Please design the screw that fixes a small steel bracket to the flank of a dive watch. There are four to a watch, 6,000 a year.

Measured inward from the bracket's outer face, the bracket has a counterbore 2.7 mm across and 0.7 deep, then a 1.7 mm clearance hole through the next 0.9. Behind that the stainless case is tapped M1.6 × 0.35, with full thread for 2.15 and a drilled hole to 2.7. The hole is blind and must stay so, since the sealed room lies just behind it.

The bracket hooks round the case, so the screw only keeps it seated. A pry on the watch's turning ring adds at most 15 N of tension. Shops take the screws out to rinse sand from the ring, with an ordinary watchmaker's screwdriver. The head shows, and it touches sleeves and sea water.

At 15 N on an M1.6 thread's stress area of 1.27 mm² the stress is only 12 MPa, so handling and corrosion decide this screw. It is 316, like the steel around it, so no galvanic pair forms in sea water.

Six thousand a year suits heading from wire in two blows, with the slot cut and the thread rolled afterwards.

The shank is 2.5 long: 0.9 through the bracket and 1.6 in the case, one full diameter of thread. It ends 0.55 before the full thread does, so it never bottoms.

The head is 2.6 across, 0.05 clear all round, and 0.7 high, so it fills the counterbore and lies flush. Its rim is rounded 0.15 for sleeves. The slot is 0.4 wide and 0.35 deep, which leaves half the head's height under the blade.

CAD program (CadQuery, mm):

```python
"""Bracket screw.

z = 0 is the head's underside, 0.7 in from the bracket's outer face, and z points outward.
"""

import cadquery as cq

SCREW_D = 1.6
SCREW_L = 2.5
HEAD_D = 2.6
HEAD_H = 0.7
HEAD_SLOT = 0.4
d = SCREW_D
length = SCREW_L
head_d = HEAD_D
head_h = HEAD_H

screw = (
    cq.Workplane("XY")
    .circle(head_d / 2)
    .extrude(head_h)
    .faces(">Z")
    .edges()
    .fillet(0.15)
    .faces("<Z")
    .workplane()
    .circle(d / 2)
    .extrude(length)
    .faces(">Z")
    .workplane()
    .rect(head_d + 1, HEAD_SLOT * d / SCREW_D)
    .cutBlind(-head_h / 2)
)

result = screw
```
